Design the foremost cross frame of a drone's fuselage. It holds the skins in shape and carries the front end of the battery tray.

Heights are from the fuselage's parting plane, widths from the centre line.
- Inside the skins, the room at this station is 139 mm to either side at the parting and about 68 mm deep below it. Toward the nose these shrink by 0.4 mm and 0.15 mm per millimetre.
- A flat sill, which the frame supports, falls toward the nose by 5.5°. Its underside is 51 mm above the parting at the frame's front face.
- Strips 14 mm tall back the skin joint at the parting on both sides.
- The battery tray is 4 mm thick with its top at -44 mm. Two tabs, 24 mm wide, enter the frame 45 mm either side.
- The tray holds 4.7 kg of packs, at up to 3 g.
- An airspeed sensor, 30 mm wide and 20 mm tall, is stuck to the front face on the centre line, at -4 mm.
- An air hose passes on either side of it, and a bundle of leads on one.

Sixty are needed each year.

This is a flat piece with slots that must line up with a tray, so I cut it by laser from 4 mm birch plywood and varnish it. Plywood bonds well to the skins, and a new outline needs only a new file.

The edge is cut square and stays 0.1 mm off the skins at the front face. The skins widen toward the tail, so at the rear face the gap grows to about 1.7 mm on the flanks and 0.7 mm at the bottom; thickened glue, drawn into a fillet, must fill it. The edge is notched for the seam strips with 0.5 mm of play in height. The slots are 24.3 x 4.3 mm, so the tray's tabs enter without force and the glue fills the rest. At 3 g the packs weigh about 140 N, and this frame takes roughly half, spread over two tabs.

Two windows, 70 mm wide and 64 mm tall, let leads and hoses through and save mass. Between them stands a 46 mm post, wide enough for the 30 mm sensor. Almost 14 mm of wood remains between each window and the tray's slot. The windows' corners have a 14 mm radius, which avoids sharp starts for cracks.

The part in CadQuery (millimetres):

```python
"""Nose frame, drawn lying flat: x across from the centre line, y up from the parting, z forward from the rear face."""

import math
import cadquery as cq

SIDES = (1, -1)
BOND = 0.1
SKIN_DRAFT = 3
SEAM_STRIP, SEAM_GAP = (14, 1), 0.15  # backs the butt joint of two shells: width and thickness, glue line
POD_WALL = 1.5
POD_ROWS = [  # x, half width, height and fullness above the parting, depth and fullness below it
    (-535, 72, 112, 2.8, 24, 2.4),
    (-450, 118, 130, 2.9, 58, 2.8),
    (-370, 150, 139, 3.0, 78, 3.2),
    (-280, 172, 145, 3.2, 80, 3.4),
    (-150, 183, 150, 3.2, 80, 3.4),
    (150, 186, 147, 3.2, 80, 3.4),
    (260, 186, 151, 3.0, 80, 3.4),
    (400, 184, 170, 2.7, 80, 3.2),
    (540, 182, 182, 2.5, 80, 3.0),
    (660, 174, 174, 2.4, 78, 2.8),
    (760, 152, 146, 2.3, 73, 2.5),
    (840, 117, 102, 2.2, 60, 2.3),
    (900, 64, 50, 2.1, 36, 2.1),
    (926, 35, 25, 2.0, 20, 2.0),
]
HATCH_X, HATCH_Z, HATCH_SLOPE = 150, 116, 5.5  # rear end of the hatch's seat, which falls toward the nose
SILL_T = 3
FRAME_T, FRAME_GAP, WINDOW_R = 4, 0.1, 14
NOSE_FRAME_X = 790
TAB, TAB_PLAY = 24, 0.3
BATTERY_TRAY = (-44, 4, (-45, 45))  # top face, thickness, y of the tabs
NOTCH_PLAY = 0.5


def tan(angle):
    return math.tan(math.radians(angle))


def polar(radius, angle):
    return radius * math.cos(math.radians(angle)), radius * math.sin(math.radians(angle))


def spaced(first, last, count):
    return [first + (last - first) * k / (count - 1) for k in range(count)]


def crossing(gap, low, high):
    """Where gap() changes its sign between low and high."""
    for _ in range(32):
        mid = (low + high) / 2
        low, high = (mid, high) if (gap(mid) > 0) == (gap(low) > 0) else (low, mid)
    return low


def blend(rows, x):
    """The sizes at station x, on smooth curves through the rows that never overshoot them."""
    last = len(rows) - 2
    k = min(max(sum(row[0] <= x for row in rows) - 1, 0), last)

    def slope(i, j):
        p, q = ((rows[m + 1][j] - rows[m][j]) / (rows[m + 1][0] - rows[m][0]) for m in (max(i - 1, 0), min(i, last)))
        return 2 * p * q / (p + q) if p * q > 0 else 0

    h = rows[k + 1][0] - rows[k][0]
    t = (x - rows[k][0]) / h
    return [(1 + 2 * t) * (1 - t) ** 2 * rows[k][j] + t * (1 - t) ** 2 * h * slope(k, j)
            + t * t * (3 - 2 * t) * rows[k + 1][j] + t * t * (t - 1) * h * slope(k + 1, j) for j in range(1, len(rows[0]))]


def halves(rows):
    """A body's rows as an upper and a lower half, whose flanks lean in from the parting by the draft."""
    return [tuple((r[0], r[1], r[k], r[k + 1], tan(SKIN_DRAFT) * r[k] / r[1]) for r in rows) for k in (2, 4)]


BACK, BELLY = halves(POD_ROWS)


def hull_point(rows, x, angle, inset=0.0):
    """y and height of a half hull at station x, angle degrees round from its left rim, inset under the skin."""
    def on_skin(x, angle):
        width, height, full, lean = blend(rows, x)
        across, up = polar(1, angle)
        reach = (abs(across) ** full + max(up, 0) ** full) ** (-1 / full)
        return width * (1 - lean * reach * up) * reach * across, height * reach * up

    y, z = on_skin(x, angle)
    if not inset:
        return y, z
    (y0, z0), (y1, z1), (y2, z2) = on_skin(x, angle - 0.1), on_skin(x, angle + 0.1), on_skin(x + 0.1, angle)
    run = math.hypot(y1 - y0, z1 - z0)
    out_y, out_z = (z1 - z0) / run, (y0 - y1) / run
    depth = inset * math.hypot(1, ((y2 - y) * out_y + (z2 - z) * out_z) / 0.1)
    return y - depth * out_y, z - depth * out_z


def hull_width(rows, x, height, inset=0.0):
    return hull_point(rows, x, crossing(lambda a: hull_point(rows, x, a, inset)[1] - height, -3, 90), inset)[0]


def seat_z(x):
    """Height of the rim that the pod's back is trimmed to under the hatch."""
    return HATCH_Z - (x - HATCH_X) * tan(HATCH_SLOPE)


def seam_face(upper, lower, inset, x):
    """y of a seam strip's face at its edges, inset under the skin."""
    return min(hull_width(rows, x, SEAM_STRIP[0] / 2, inset + SEAM_GAP) for rows in (upper, lower))


def half_section(rows, side, xs, inset):
    """Points of half a hull's inside that fit at all stations xs."""
    return [(y, side * z) for y, z in (min((hull_point(rows, x, a, inset) for x in xs), key=lambda p: math.hypot(*p)) for a in spaced(0, 180, 25))]


def inside(upper, lower, xs, inset):
    """The room between two half hulls as a closed outline."""
    top, bottom = half_section(upper, 1, xs, inset), half_section(lower, -1, xs, inset)
    rim = min(top[0][0], bottom[0][0])
    return (
        cq.Workplane("XY")
        .moveTo(rim, 0)
        .spline([*top[1:-1], (-rim, 0)], includeCurrent=True)
        .spline([*bottom[-2:0:-1], (rim, 0)], includeCurrent=True)
        .close()
    )


x = NOSE_FRAME_X
t = FRAME_T
faces = (x - t / 2, x + t / 2)

piece = inside(BACK, BELLY, faces, POD_WALL + FRAME_GAP).extrude(t)

top = seat_z(faces[1]) - (SILL_T + BOND / 2)
above = cq.Workplane("XY", origin=(0, top, 0)).box(500, 200, t, centered=(True, False, False))

# what the frame leaves free for the seam strips
inner = min(seam_face(BACK, BELLY, POD_WALL + SEAM_STRIP[1], at) for at in faces) - BOND
notches = (
    cq.Workplane("XY")
    .pushPoints([(s * (inner + 5), 0) for s in SIDES])
    .rect(10, SEAM_STRIP[0] + NOTCH_PLAY)
    .extrude(t)
)

low, high, width = -30, 34, 70
windows = (
    cq.Workplane("XY")
    .pushPoints([(s * 58, (low + high) / 2) for s in SIDES])
    .rect(width, high - low)
    .extrude(t)
    .edges("|Z")
    .fillet(WINDOW_R)
)

z, thick, tabs = BATTERY_TRAY
slots = (
    cq.Workplane("XY")
    .pushPoints([(y, z - thick / 2) for y in tabs])
    .rect(TAB + TAB_PLAY, thick + TAB_PLAY)
    .extrude(t)
)

result = piece.cut(above).cut(notches).cut(windows).cut(slots)
```
